This part joins two folding blades to a motor. Take the motor's flat top as z = 0 and the shaft as the axis. The motor offers two M3 threads at x = 8 and -8, and its shaft head stands 1.5 mm proud, 9.95 mm across.

The blades swing freely about upright axes at x = 21.5 and -21.5. Each has a root 4 mm thick and 16 mm wide, rounded about a 6.25 mm bore, with a 0.5 mm washer below it, 14 mm across, and a 0.5 mm spring washer above. A flat 2 mm cap plate closes the top and is screwed down through the same four places. Each blade must fold at least 90 degrees either way and then come to rest on something solid.

At 5,200 rpm each blade pulls outward with about 800 N. Together they lift 50 N and take 1.4 N m. The same part must serve both directions of rotation. We need 360 a year, for outdoor use.

The blades' pull governs, so posts and base are one piece, milled from 6061-T6. The base is 62 x 20 x 2.5 mm with round ends.

A 6 mm post rises 5 mm above it at each pivot: 4 mm of blade and two washers of 0.5. Each is threaded M3 for the cap's screw. Even without help from the cap, 800 N acting 2.5 mm above the base bends the hollow post to 2,000 N mm / 20 mm³ = 100 MPa, well under the alloy's 275. The cap ties the tops together and lowers that.

Between the posts stands a boss 10 mm wide and as high as they are. The cap is clamped on it by the two screws that go on into the motor. Its rounded ends clear the blade roots by 0.5 mm, and they stop each blade by its side after about 105 degrees. A recess 1.7 mm deep clears the shaft head. The part is symmetrical, so it suits either direction.

The model, in CadQuery:

```python
"""Propeller hub."""

import cadquery as cq

CLEAR = {2.5: 2.9, 3: 3.4, 4: 4.5}
SHAFT_HEAD_D = 10
SHAFT_HEAD_H = 1.5
BLADE_PIVOT = 21.5
HUB_SCREW = 8
PROP_PLATE_L = 62
PROP_PLATE_W = 20
PROP_PLATE_T = 2.5
PROP_HUB_H = 7.5
PROP_BOSS_W = 10
PROP_POST_D = 6

plate = cq.Workplane("XY").slot2D(PROP_PLATE_L, PROP_PLATE_W).extrude(PROP_PLATE_T)
boss = (
    cq.Workplane("XY")
    .slot2D(2 * HUB_SCREW + PROP_BOSS_W, PROP_BOSS_W)
    .extrude(PROP_HUB_H)
)
posts = (
    cq.Workplane("XY")
    .pushPoints([(-BLADE_PIVOT, 0), (BLADE_PIVOT, 0)])
    .circle(PROP_POST_D / 2)
    .extrude(PROP_HUB_H)
)

shaft_head = cq.Workplane("XY").circle(SHAFT_HEAD_D / 2).extrude(SHAFT_HEAD_H + 0.2)
screws = (
    cq.Workplane("XY")
    .pushPoints([(-HUB_SCREW, 0), (HUB_SCREW, 0)])
    .circle(CLEAR[3] / 2)
    .extrude(PROP_HUB_H)
)
pivots = (
    cq.Workplane("XY")
    .pushPoints([(-BLADE_PIVOT, 0), (BLADE_PIVOT, 0)])
    .circle(3 / 2)
    .extrude(PROP_HUB_H)
)

result = plate.union(boss).union(posts).cut(shaft_head).cut(screws).cut(pivots)
```
